Beside the roller that presses ribbon on the soil, a light feeler shows the operator how close the ground is. From its first fixing pin, with x toward the arm's pivot and y up from the arm, the second pin is at x 8 mm and the roller's axle at x -8 mm; the roller is 43.2 mm across, and it lands with the arm 45 degrees nose down, when the feeler's tip should be just clear of the soil. The same piece must also fit on the end of a 4.7 mm cross axle with 1.8 mm ribs on the camera arm, one rib of which stands 36.9 degrees from the feeler's x toward its y; it carries only its own weight and light touches, the pins suit 4.9 mm bores in a 7.8 mm layer, with a 6.2 mm counterbore 0.8 mm deep at each face for their collars and lips, and six are needed a year.

The tip has to reach down beside the lower front of the roller. I draw a curved blade that rises from the pins, sweeps forward and comes down to x -24, y -12 mm. With the arm at 45 degrees, that point is about 2 mm above the soil when the roller touches.

The load is slight, so the blade narrows to 2 mm at its tip and thins from about 6.5 to 3 mm. A short spur at the back is split by a 1.4 mm slit. These fine sections suit tough resin.

The foot has one round pin hole and one slot with 0.3 mm each way. The slot takes up the scatter in pin distance. A 13 mm boss, 24 mm above the pins, has the cross hole for the other mounting. One face stays flat.

The model, in CadQuery:

```python
"""Claw. A curved feeler with a forked spur. One side is flat, and the blade thins toward its tip."""

from math import atan2, degrees, sqrt
import cadquery as cq

PITCH = 8
BEAM_WIDE, BEAM_THICK = 7.4, 7.8
PIN_HOLE = 4.9
COUNTERBORE = 6.2
COUNTERBORE_DEEP = 0.8
PIN_SLOT = 0.3
AXLE_D, AXLE_RIB = 4.7, 1.8
LEAD_IN = 0.3
BEND_RUN, BEND_RISE = 0.8, 0.6  # the camera arm's leg slopes by a 3-4-5 triangle, and its cross axle is turned to match
CLAW_BOSS = (4, 24)
ELBOW = (-2 * PITCH * BEND_RUN, 2 * PITCH * BEND_RISE)
LEG_ANGLE = degrees(atan2(ELBOW[1], ELBOW[0]))


def level(z):
    return cq.Workplane("XY", origin=(0, 0, z))


def cross(plane, more=0):
    """The section of a cross axle."""
    r, a = (AXLE_D + more) / 2, (AXLE_RIB + more) / 2
    c = sqrt(r**2 - a**2)
    return (
        plane.moveTo(c, -a)
        .threePointArc((r, 0), (c, a))
        .lineTo(a, a)
        .lineTo(a, c)
        .threePointArc((0, r), (-a, c))
        .lineTo(-a, a)
        .lineTo(-c, a)
        .threePointArc((-r, 0), (-c, -a))
        .lineTo(-a, -a)
        .lineTo(-a, -c)
        .threePointArc((0, -r), (a, -c))
        .lineTo(a, -a)
        .close()
    )


def cross_hole(body, spot, angle, long=BEAM_THICK):
    """A cross hole with a lead-in at each end."""
    hole = cross(level(-long / 2)).extrude(long)
    section = cross(level(long / 2 - LEAD_IN))
    lead_in = cross(section.workplane(offset=LEAD_IN), 2 * LEAD_IN).loft(ruled=True)
    for tool in (hole, lead_in, lead_in.mirror("XY")):
        body = body.cut(tool.rotate((0, 0, 0), (0, 0, 1), angle).translate((*spot, 0)))
    return body


def pin_hole(body):
    """Counterbored hole through one beam's thickness."""
    half = BEAM_THICK / 2
    body = body.cut(level(-half).circle(PIN_HOLE / 2).extrude(BEAM_THICK))
    for z in (-half, half - COUNTERBORE_DEEP):
        body = body.cut(level(z).circle(COUNTERBORE / 2).extrude(COUNTERBORE_DEEP))
    return body


def pin_slot(body, x):
    """A pin hole drawn out along X: it grips across, and takes up the scatter in the distance to the next pin"""
    half = BEAM_THICK / 2
    body = body.cut(level(-half).center(x, 0).slot2D(2 * PIN_SLOT + PIN_HOLE, PIN_HOLE).extrude(BEAM_THICK))
    for z in (-half, half - COUNTERBORE_DEEP):
        body = body.cut(
            level(z).center(x, 0).slot2D(2 * PIN_SLOT + COUNTERBORE, COUNTERBORE).extrude(COUNTERBORE_DEEP)
        )
    return body


half, (boss_x, boss_y) = BEAM_THICK / 2, CLAW_BOSS

part = (
    level(-half)
    .moveTo(-10, 34)
    .threePointArc((-22, 14), (-24, -12))
    .lineTo(-22, -12)
    .threePointArc((-15, 9), (0, 20))
    .lineTo(8, 22)
    .lineTo(29, 28)
    .lineTo(30, 34)
    .lineTo(12, 31)
    .close()
    .extrude(BEAM_THICK - 1)
)
part = part.cut(
    cq.Workplane("YZ", origin=(-30, 0, 0))
    .polyline([(-13, -half + 3), (35, half - 1.2), (35, half), (-13, half)])
    .close()
    .extrude(26)
)

beam_run = PITCH + PIN_SLOT
part = part.union(
    level(-half).center(beam_run / 2, 0).slot2D(beam_run + BEAM_WIDE, BEAM_WIDE).extrude(BEAM_THICK)
)
part = part.union(level(-half).center(boss_x, boss_y / 2).slot2D(boss_y + 6, 6, 90).extrude(BEAM_THICK))
part = part.union(level(-half).center(boss_x, boss_y).circle(13 / 2).extrude(BEAM_THICK))

part = part.cut(cq.Workplane("XY").box(11, 16, 1.4, centered=False).translate((20, 20, -1.2)))
part = pin_hole(part)
part = pin_slot(part, PITCH)
part = cross_hole(part, CLAW_BOSS, -LEG_ANGLE)

result = part
```
